Pupils switch a small drone on and stop its motors with this button, which passes a finger's push through the side wall to a switch inside.

Datum: the wall's inner face and the floor of the notch in it.

- Notch: 6.3 mm wide at its floor and open at the top, through a wall about 1.2 mm thick. A frame closes it 3.15 mm above its floor; the frame's outer face stands 0.2 mm farther out than the wall's.
- Switch plunger: 1.8 x 0.8 mm, centred 1.9 mm above the notch's floor. Its tip stands 1.2 mm inside the wall. It needs 3.5 N over 0.25 mm and springs back. The switch's board sits on soft rubber dampers and can give up to about 0.5 mm under the push.
- Room inside: 8.9 mm wide, and 3 mm below the notch's floor.
- It must not fall out or hold the switch down, and must still stand proud when pressed.

5,000 a year.

An open notch lets the button drop in from above, and the frame then keeps it there, so it needs no clip or spring. ABS is strong enough for 3.5 N and moulds cleanly.

The finger pad is 6 mm wide, 2.8 mm high and 2.7 mm long. It stands about 1.5 mm outside the wall, and would stand about 0.95 mm after a full stroke if the switch stayed put. But the switch's board can give another 0.5 mm, which would take a pad of 2 mm about 0.25 mm below the wall's face and 0.45 mm below the frame's. At 2.7 mm it still stands about 0.25 mm outside the frame. It tapers by 1 degree, and its outer edges are rounded.

Behind it, a flange 8 mm wide and 0.9 mm thick bears on the wall and stops the button from falling outward. It leaves 0.3 mm before the plunger, so the switch rests free. The full stroke is 0.3 + 0.25 = 0.55 mm. The flange also reaches 1 mm below the pad. The mould parts in the flange and needs no slides.

CAD program (CadQuery, mm):

```python
"""Power button. Its flange's outer face lies at x = 0, on the wall's inner face; the notch's floor is at z = 16.25."""

import cadquery as cq

SPLIT_Z = 19.4
BUTTON_W = 6
BUTTON_Z = 16.4
BUTTON_FLANGE = 0.9

high = SPLIT_Z - 0.15 - BUTTON_Z
flange = (
    cq.Workplane("YZ", origin=(0, 0, SPLIT_Z - 0.15 - (high + 1) / 2))
    .rect(BUTTON_W + 2, high + 1)
    .extrude(BUTTON_FLANGE)
    .edges("|X")
    .fillet(0.5)
)
cap = (
    cq.Workplane("ZY", origin=(0, 0, BUTTON_Z + high / 2))
    .placeSketch(cq.Sketch().rect(high - 0.04, BUTTON_W).vertices().fillet(0.6))
    .extrude(2.7, taper=1)  # still proud of the frame when the switch's board gives
)
button = flange.union(cap).faces("<X").edges().fillet(0.3)

result = button
```
